A robot's push rod pivots in a fork on this shaft, with a peak pull of 65 kN across it. Measured from the fork's middle, each ear runs from 42 to 78 mm and has a 70 mm bore. The left ear's outer face has eight M10 threads on a 94 mm circle. Two taper roller bearings with 50 mm bores sit in the rod's eye; the left one's inner ring must be backed at 26 mm, and a seal for a 70 mm shaft runs from 27 to 37 mm. From the right comes a sleeve that fills the other ear, presses on the second bearing through a shim, and has a 50 mm bore for the shaft's end down to 50 mm from the middle. An M16 screw through it draws the two together. Each robot has two such pivots: 3,000 shafts a year.

The shaft has to go in from one side, so its diameters only grow toward the left: 50 mm for the bearings, 70 for seal and ear, and a 116 mm flange 10 mm thick that takes the M10 screws. The step from 50 to 70 lies at 26 mm and backs the inner ring. The M16 thread is in the other end, so tightening it sets the bearings without squeezing the fork's ears together.

With the load shared by two bearings about 16 mm from the middle, and the ears holding at 60, the bending moment is 32.5 kN × 44 mm = 1,430 N m. On 50 mm that is 117 MPa, easy for 42CrMo4 even with the load reversing.

The step at 26 mm carries 32.5 kN × 34 mm = 1,105 N m, or 90 MPa. In a sharp inner corner a crack would start there, and a grinding wheel can't cut one. So the corner has a 1 mm radius, which clears the 1.5 mm rounding of the inner ring. Even so, the step raises the stress about 2.5 times, to 225 MPa; quenched and tempered 42CrMo4 endures about 350.

It is a turned part, drilled in a jig. Journal and seal land are ground: the inner ring must slide up to its shim, and the lip needs a smooth track. The rest is blackened.

The part in CadQuery (millimetres):

```python
"""Push shaft. z = 0 is its right end, 50 mm to the right of the fork's middle; z points left, toward the flange."""

import cadquery as cq

LEAD = 0.8  # lead-in chamfer of bores and shaft ends
SLIP = 0.04  # taken off a pilot or shaft that is pushed in by hand
POINT = 0.3  # a drill's point, in diameters
M10_CLEAR = 11
M16_PITCH, M16_DRILL = 2, 14

BEARING_BORE = 50
SEAL_BORE, SEAL_WIDTH = 70, 10
PUSH_EYE = 37
PUSH_EAR = 78
JOURNAL = 0.02  # taken off a journal whose cone slides up to its shim
STEP_ROUND = 1  # radius in the inner corner of the step that backs the inner ring, whose own rounding is 1.5

PUSH_END = 50
PUSH_CONE = PUSH_EYE - SEAL_WIDTH - 1

journal_r = (BEARING_BORE - JOURNAL) / 2
seal_r = (SEAL_BORE - SLIP) / 2
flange_r = 116 / 2
step = PUSH_END + PUSH_CONE
flange = PUSH_END + PUSH_EAR
length = flange + 10

# turned body
piece = (
    cq.Workplane("XZ")
    .lineTo(journal_r - LEAD, 0)
    .lineTo(journal_r, LEAD)
    .lineTo(journal_r, step - STEP_ROUND)
    .tangentArcPoint((STEP_ROUND, STEP_ROUND))
    .lineTo(seal_r - LEAD, step)
    .lineTo(seal_r, step + LEAD)
    .lineTo(seal_r, flange)
    .lineTo(flange_r - LEAD, flange)
    .lineTo(flange_r, flange + LEAD)
    .lineTo(flange_r, length - LEAD)
    .lineTo(flange_r - LEAD, length)
    .lineTo(0, length)
    .close()
    .revolve(360, (0, 0, 0), (0, 1, 0))
)

# flange screws
piece = (
    piece.faces(">Z")
    .workplane(origin=(0, 0, length))
    .polarArray(94 / 2, 22.5, 360, 8)
    .hole(M10_CLEAR)
)

# end screw
depth = 29
pilot, floor = M16_DRILL / 2, depth + 2 * M16_PITCH
end_screw = (
    cq.Workplane("XZ")
    .polyline([(0, -1), (16 / 2, -1), (16 / 2, depth), (pilot, depth), (pilot, floor), (0, floor + 2 * POINT * pilot)])
    .close()
    .revolve(360, (0, 0, 0), (0, 1, 0))
)

result = piece.cut(end_screw)
```
